On a candy floss arm, built 1,000 times a year, this part joins the wrist joint to the servo that twirls the stick. Measure from the wrist's axis: x across, y rearward, z up. At x 23.3 it seats a press-in M3 nut for the pivot screw, on the axis. At x -11.9 it bolts to a flat plate that drives it, by two M3 bolts at y -20 and -7, z -18.9. The wrist's own servo fills the space between, its case reaching y -30.3, and its ears and screws reach further forward at x below -1.9. The twirl servo (case 40.4 x 20 mm, ear holes 49.5 x 10 mm) goes in from the front: output forward at x 0, z -53.5, long end up, ears seated at y -32.4. Everything turns inside a link 49 mm wide. The wrist drive stalls at 1.75 N m.

Three seats in three planes suggest one sheet with two bends: a face for the twirl servo, a right cheek for the pivot and a left cheek for the drive plate. It is 1.5 mm aluminium, laser-cut and powder coated.

The face passes 0.6 mm in front of the wrist servo's case. Above the drive bolts it starts only at x 2.5, to leave that servo's ears and screws free.

The twirl servo's window is so wide that it runs out through the left bend. Beside it only a 4.5 mm strip of the face remains, too little to carry the lower ears alone. The left cheek therefore continues down as a gusset, 10 mm wide at its tip, and joins the face again below the servo.

At stall the two drive bolts, 13 mm apart, carry 1.75 / 0.013 = 135 N each, or 30 N/mm² on the hole's edge. Two 2 mm holes in the face carry nothing.

The part in build123d (millimetres):

```python
"""Wrist bracket. Its face carries the twirl servo, its right cheek the wrist's pivot. The left cheek takes the wrist's torque from the wrist plate, and joins the face above and below that servo."""

from build123d import *

M3_CLOSE = 3.2
CLINCH_HOLE = 4.2
SERVO_L, SERVO_W, SERVO_EARS, SERVO_EAR_T, SERVO_PITCH = 40.4, 20, 54.5, 2.5, (49.5, 10)
SERVO_AX = 10.1
SERVO_PLAY = 1
SERVO_MID = SERVO_L / 2 - SERVO_AX  # from the output to the middle of the case
HORN_TOP = 16.6
SERVO_HOLES = [(-SERVO_MID + a * SERVO_PITCH[0] / 2, b * SERVO_PITCH[1] / 2) for a in (-1, 1) for b in (-1, 1)]
ARM_T = 1.5
FRAME_W = 52
EAR_X = -FRAME_W / 2 + ARM_T + HORN_TOP  # underside of the wrist servo's ears
SERVO_PLATE_X = EAR_X - SERVO_EAR_T - ARM_T  # outer face of the drive plate, which carries that servo
IDLER_X, IDLER_R = 23.3, 10  # outer face of the right cheek, and its reach above, below and behind the axis
WRIST_BAND, WRIST_BOLTS, GUSSET_TIP = (-22.8, -15), (-20, -7), 10  # where plate and bracket lap; width of the left cheek's lower end
WRIST_FACE, WRIST_WEB_X, WRIST_MARKS = -32.4, 2.5, [(14, 6), (14, -10)]
TWIRL_DROP = 53.5
Z = Vector(0, 0, 1)


def folded(points, t, r=None):
    """Section of sheet t thick along its middle line, bent to the inner radius r."""
    points, r = [Vector(p) for p in points], r or t
    lefts = [Z.cross(b - a).normalized() for a, b in zip(points, points[1:])]
    mitres = [(a + b) / (1 + a.dot(b)) * t / 2 for a, b in zip(lefts[:1] + lefts, lefts + lefts[-1:])]
    with BuildSketch() as section:
        Polygon(*[p + m for p, m in zip(points, mitres)], *[p - m for p, m in zip(points, mitres)][::-1], align=None)
        for p, m, a, b in zip(points[1:], mitres[1:], lefts, lefts[1:]):
            inward = m if a.cross(b).Z > 0 else -m
            fillet(section.vertices().sort_by_distance(p + inward)[0], r)
            fillet(section.vertices().sort_by_distance(p - inward)[0], r + t)
    return section.sketch


def punched(plane, places, d):
    """Tool for holes square to a plane, through the sheet that lies there."""
    with BuildPart() as tool:
        with Locations(plane):
            with Locations(*places):
                Cylinder(d / 2, 7)
    return tool.part


def across(y):
    """The plane at y, with x and z as its axes."""
    return Plane.XZ.offset(-y)


BAND_BOLTS = [(y, sum(WRIST_BAND) / 2) for y in WRIST_BOLTS]
TWIRL_HOLES = [(b, -TWIRL_DROP - a) for a, b in SERVO_HOLES]

t, face = ARM_T, WRIST_FACE + ARM_T / 2
left, right = SERVO_PLATE_X - t / 2, IDLER_X - t / 2
(low, high), inner_left, inner_right = WRIST_BAND, left + 1.5 * t, right - 1.5 * t
window, root, rear = -TWIRL_DROP + SERVO_MID, face + 1.5 * t, WRIST_BOLTS[1] + 5
end = window - SERVO_EARS / 2 - 1.5
with BuildPart() as bracket:
    extrude(Pos(0, 0, -IDLER_R) * folded([(right, IDLER_R), (right, face), (10, face)], t), amount=2 * IDLER_R, dir=(0, 0, 1))
    fillet(bracket.edges().filter_by(Axis.X).group_by(Axis.Y)[-1], IDLER_R - 1)
    extrude(Pos(0, 0, end) * folded([(left, root + 2), (left, face), (0, face)], t), amount=high - end, dir=(0, 0, 1))
    with BuildSketch(Plane.YZ.offset(left)) as cheek:
        Polygon((root, high), (root, end), (WRIST_FACE + GUSSET_TIP, end), (rear, low), (rear, high), align=None)
        fillet(cheek.vertices().filter_by(lambda v: v.X > root + 1), 2.5)
    extrude(amount=t / 2, both=True)
    with BuildSketch(across(face)) as web:
        Polygon((inner_right, IDLER_R), (WRIST_WEB_X, IDLER_R), (WRIST_WEB_X, high), (inner_left, high), (inner_left, end), (15, end), (15, low), (inner_right, high), align=None)
        fillet(web.vertices().sort_by_distance((15, end))[0], 2)
    extrude(amount=t / 2, both=True)
    with BuildSketch(across(root + 0.5)):  # the servo's window runs out through the bend
        with Locations(((SERVO_W + SERVO_PLAY) / 2, window)):
            Rectangle(2 * SERVO_W, SERVO_L + SERVO_PLAY, align=(Align.MAX, Align.CENTER))
    extrude(amount=3 * t, mode=Mode.SUBTRACT)
    add(punched(across(face), TWIRL_HOLES, M3_CLOSE), mode=Mode.SUBTRACT)
    add(punched(across(face), WRIST_MARKS, 2), mode=Mode.SUBTRACT)
    add(punched(Plane.YZ.offset(left), BAND_BOLTS, M3_CLOSE), mode=Mode.SUBTRACT)
    add(punched(Plane.YZ.offset(right), [(0, 0)], CLINCH_HOLE), mode=Mode.SUBTRACT)

result = bracket.part
```
